Design the right-angle housing for a robot's base and shoulder joints. The datum is where the joint axis (z) meets the side port's axis (x).

The drive enters from the end at z = −116, next to a turning link of 185 mm diameter. It is 169.98 mm across and seats at z = −43 by twelve M6 screws on a 158 mm circle, from 15°, reaching 12 mm past that face, and a 4 mm pin at 150°. Behind the seat it is 137 mm across, and its electronics reach z = 73. They need a wide service opening; the cover will follow your shape. A 170 × 7 lip seal closes the mouth.

At x = 139 the next link's spigot enters: 139.92 mm, 13 long, with an O-ring 10.7 mm and 24 conical seats 5.15 mm from its shoulder, 15° apart from 3.75° (from z toward −y), the first shifted by 7.5°. A spring band, 9.8 wide and 0.76 thick, will hide the screws, flush with the 185 mm body. Peak torque is 841 N m, also as torsion across the corner. 1200 a year.

The inside is wider than the seat on both sides of it, so this is an A356 casting from a gravity die with a sand core. At 1200 a year the die is worth having. It is heat treated, then milled.

The drive slides into a 170.04 bore and seats on a ledge 16 thick with a 140 opening, which clears the 137 behind it. At the peak, each of the twelve screws passes on 841 / 0.079 / 12 = 890 N.

The service opening cuts away the outer corner along a slanted, curved seam, with eight lugs for M4 cover screws. That leaves an open section. Free to warp, it would gain stiffness in torsion with the cube of the wall; but closed rings at the seat and the port hold its ends, and the part of the stiffness that this adds grows only in step with the wall. So the wall is 8 mm: between 1.8 and 5.6 times as stiff as 4.5.

The port's sleeve has a 140 bore and 24 radial M6 threads, 5.5 from its face. The spigot's seats lie at 5.15, so cone-point screws pull the links together. A 30° lead-in lets an O-ring enter. It then slides past the 24 threads and swells 0.3 mm into each, where a sharp edge can cut it: so their edges in the bore are rounded to 0.5 mm, after tapping.

The model, in CadQuery:

```python
"""Large housing. Cast housing of a joint: the cartridge goes in from the output end and is screwed to the ledge."""

import math
import cadquery as cq

SLIP = 0.04  # a turned pilot's clearance, on the diameter
PIN_PLAY = 0.2  # round a pin that only clocks what a pilot centres
LEAD = 0.5  # lead-in chamfers
RING_LEAD = 30  # degrees between the axis and a lead-in that an O-ring passes
RING_EDGE = 0.5  # radius on the edge of a hole that an O-ring passes, made after tapping

r, port_r, end, port, wall = 92.5, 92.5, 116, 129, 8
crotch, crown, full, equator, seam = 20, 78, 1.95, -4, (-40, 147)
lugs = ((78, 33, 42), (28, 68, 7), (-28, 68, -6), (-68, 28, -6))
cover_screw_d, cover_screw_bore = 4, 8  # bore: the counterbore for a cap screw
spigot, key = 140, 7.5
coupling_count, coupling_start, coupling_d = 24, 3.75, 6
ledge_bore, ledge = 140, 16
gear_d = 170
mount_circle = 158
mount_screw_count, mount_screw_start, mount_screw_d = 12, 15, 6
mount_pin_start, mount_pin_d = 150, 4

BAND = 10  # length of the sleeves, and the room for the bright bands over them
BAND_SHEET = 0.76
TURNING_GAP = 0.5
SLEEVE_BACK = 3  # the bore runs on so far behind the sleeve, into the housing
CONE_LEVEL = -5.5
LUG_DEPTH = 12
LUG_SPOT = 1  # the cover's posts stand so deep in the lugs
MARK_WIDTH, MARK_DEPTH, MARK_LENGTH, MARK_START = 0.8, 0.4, 8, 1.5  # the zero marks beside the bands

sleeve_r = port_r - BAND_SHEET
cartridge_bore = gear_d + SLIP
post_d = cover_screw_bore + 3
seat = 73 - end
lug_seats = [(x, side * y, z) for x, y, z in lugs for side in (1, -1)]  # each cover screw's seat


def within(x, z, k, wall):
    """Whether (x, z) lies in the housing's side outline where that has shrunk to k of its size, as it does toward the flanks."""
    b, p, low, blend = (r - wall) * k, (port_r - wall) * k, equator * k, crotch + wall
    if z > low and x < crown * k:
        return ((crown * k - x) / (b + crown * k)) ** full + ((z - low) / (p - low)) ** full <= 1
    if x <= b or z >= -p:
        return x >= -b and z <= p
    return x < b + blend and z > -p - blend and math.hypot(b + blend - x, p + blend + z) >= blend


def skin_section(degrees, wall, steps=32):
    """One section of the elbow, in a plane that fans out from its inner corner."""
    corner = cq.Vector(port, 0, -end)
    way = cq.Vector(-math.cos(math.radians(degrees)), 0, math.sin(math.radians(degrees)))
    widest = min(port / max(-way.x, 1e-9), end / max(way.z, 1e-9))
    half = r - wall
    points = []
    for turn in (2 * math.pi * k / steps for k in range(steps)):
        near, far = widest, (widest + 4 * r if math.cos(turn) > 0 else 0)
        for _ in range(32 if abs(math.cos(turn)) > 1e-6 else 0):
            s = (near + far) / 2
            if within(port + way.x * s, way.z * s - end, abs(math.cos(turn)), wall):
                near = s
            else:
                far = s
        points.append(corner + way * near + cq.Vector(0, half * math.sin(turn), 0))

    def at(k):
        return points[k % steps]

    def slope(k):
        return ((at(k + 1) - at(k - 1)) * 8 - at(k + 2) + at(k - 2)) * (1 / 12)

    n = steps // 4
    return cq.Wire.assembleEdges([
        cq.Edge.makeSpline(
            [at(a + k) for k in range(n + 1)],
            tangents=[slope(a), slope(a + n)],
            parameters=list(range(n + 1)),
            scale=False,
        )
        for a in range(0, steps, n)
    ])


def skin(wall=0, sections=19):
    """The rounded right-angle body that housing and cover are cut from; with a wall, the room inside it."""
    wires = [skin_section(90 * k / (sections - 1), wall) for k in range(sections)]
    return cq.Workplane(obj=cq.Solid.makeLoft(wires))


# All that lies on the cover's side of the seam
seam_x, seam_r = seam
top, left = equator + seam_r, -r - 40
above_seam = (
    cq.Workplane("XZ")
    .moveTo(seam_x + seam_r, top)
    .lineTo(left, top)
    .lineTo(left, equator)
    .lineTo(seam_x, equator)
    .threePointArc(
        (seam_x + seam_r * math.sin(math.pi / 4), top - seam_r * math.cos(math.pi / 4)),
        (seam_x + seam_r, top),
    )
    .close()
    .extrude(r + 40, both=True)
)

# The cored room of a housing, from the ledge for its joint to the bore of its port, which opens into it
room = (
    skin(wall)
    .cut(
        cq.Workplane("XY")
        .box(40, 3 * r, 4 * r, centered=(False, True, True))
        .translate((port - SLEEVE_BACK, 0, 0))
    )
    .cut(cq.Workplane("XY", origin=(0, 0, seat + ledge)).circle(r - 1).extrude(-end))
)
for x, y, z in lug_seats:
    outward = math.degrees(math.atan2(y, min(x, 0)))
    room = room.cut(
        cq.Workplane("XY")
        .box(r, post_d + 3.5, LUG_DEPTH, centered=(True, True, False))
        .edges("|Z")
        .fillet(3)
        .translate((r / 2 - cover_screw_d, 0, 0))
        .rotate((0, 0, 0), (0, 0, 1), outward)
        .translate((x, y, z + LUG_SPOT - LUG_DEPTH))
    )

# The bore and the tapped holes of a coupling sleeve whose face is z = 0
lead_slope = math.tan(math.radians(RING_LEAD))
sleeve_cuts = (
    cq.Workplane("XZ")
    .polyline([
        (0, 1),
        (spigot / 2 + LEAD + lead_slope, 1),
        (spigot / 2, -LEAD / lead_slope),
        (spigot / 2, -BAND - SLEEVE_BACK - 0.5),
        (0, -BAND - SLEEVE_BACK - 0.5),
    ])
    .close()
    .revolve(360, (0, 0, 0), (0, 1, 0))
)
for k in range(coupling_count):
    a = math.radians(coupling_start + 360 * k / coupling_count + (key if k == 0 else 0))
    hole_plane = cq.Plane(
        origin=(port_r * math.cos(a), port_r * math.sin(a), CONE_LEVEL),
        xDir=(0, 0, 1),
        normal=(math.cos(a), math.sin(a), 0),
    )
    sleeve_cuts = sleeve_cuts.union(
        cq.Workplane(hole_plane).circle(coupling_d / 2).extrude(-(port_r - spigot / 2 + 2))
    )
sleeve_cuts = sleeve_cuts.edges("%BSPLINE").fillet(RING_EDGE)  # where the holes meet the bore

# The place of the side port's face: z points out of it
side_port = cq.Plane(origin=(port + BAND, 0, 0), xDir=(0, 0, 1), normal=(1, 0, 0))

housing = (
    skin()
    .cut(room)
    .cut(above_seam)
    .union(cq.Workplane(side_port).circle(sleeve_r).extrude(-BAND))
    .cut(cq.Workplane(obj=sleeve_cuts.val().moved(cq.Location(side_port))))
)

# the cartridge's bore
face = TURNING_GAP - end
housing = housing.cut(
    cq.Workplane("XZ")
    .polyline([
        (0, face - 2),
        (r + 2, face - 2),
        (r + 2, face),
        (cartridge_bore / 2 + LEAD, face),
        (cartridge_bore / 2, face + LEAD),
        (cartridge_bore / 2, seat),
        (ledge_bore / 2, seat),
        (ledge_bore / 2, seat + ledge + 0.5),
        (0, seat + ledge + 0.5),
    ])
    .close()
    .revolve(360, (0, 0, 0), (0, 1, 0))
)

housing = housing.cut(
    cq.Workplane("XY", origin=(0, 0, seat))
    .polarArray(mount_circle / 2, mount_screw_start, 360, mount_screw_count)
    .circle(mount_screw_d / 2)
    .extrude(ledge + 0.5)
)
housing = housing.cut(
    cq.Workplane("XY", origin=(0, 0, seat))
    .polarArray(mount_circle / 2, mount_pin_start, 360, 1)
    .circle((mount_pin_d + PIN_PLAY) / 2)
    .extrude(ledge + 0.5)
)

for place in lug_seats:
    housing = housing.cut(
        cq.Workplane("XY", origin=place).circle(post_d / 2 + 0.25).extrude(LUG_SPOT + 0.5)
    ).cut(
        cq.Workplane("XY", origin=place).circle(cover_screw_d / 2).extrude(-LUG_DEPTH)
    )

# Where the zero marks lie: x runs along each, z out of the skin
zero_marks = [
    cq.Plane(origin=(port - MARK_START - MARK_LENGTH / 2, 0, port_r), xDir=(1, 0, 0), normal=(0, 0, 1)),
    cq.Plane(origin=(-r, 0, MARK_START + MARK_LENGTH / 2 - end + TURNING_GAP), xDir=(0, 0, 1), normal=(-1, 0, 0)),
]
for plane in zero_marks:
    housing = housing.cut(
        cq.Workplane(plane)
        .workplane(offset=-MARK_DEPTH)
        .slot2D(MARK_LENGTH, MARK_WIDTH)
        .extrude(1.5)
    )

result = housing
```
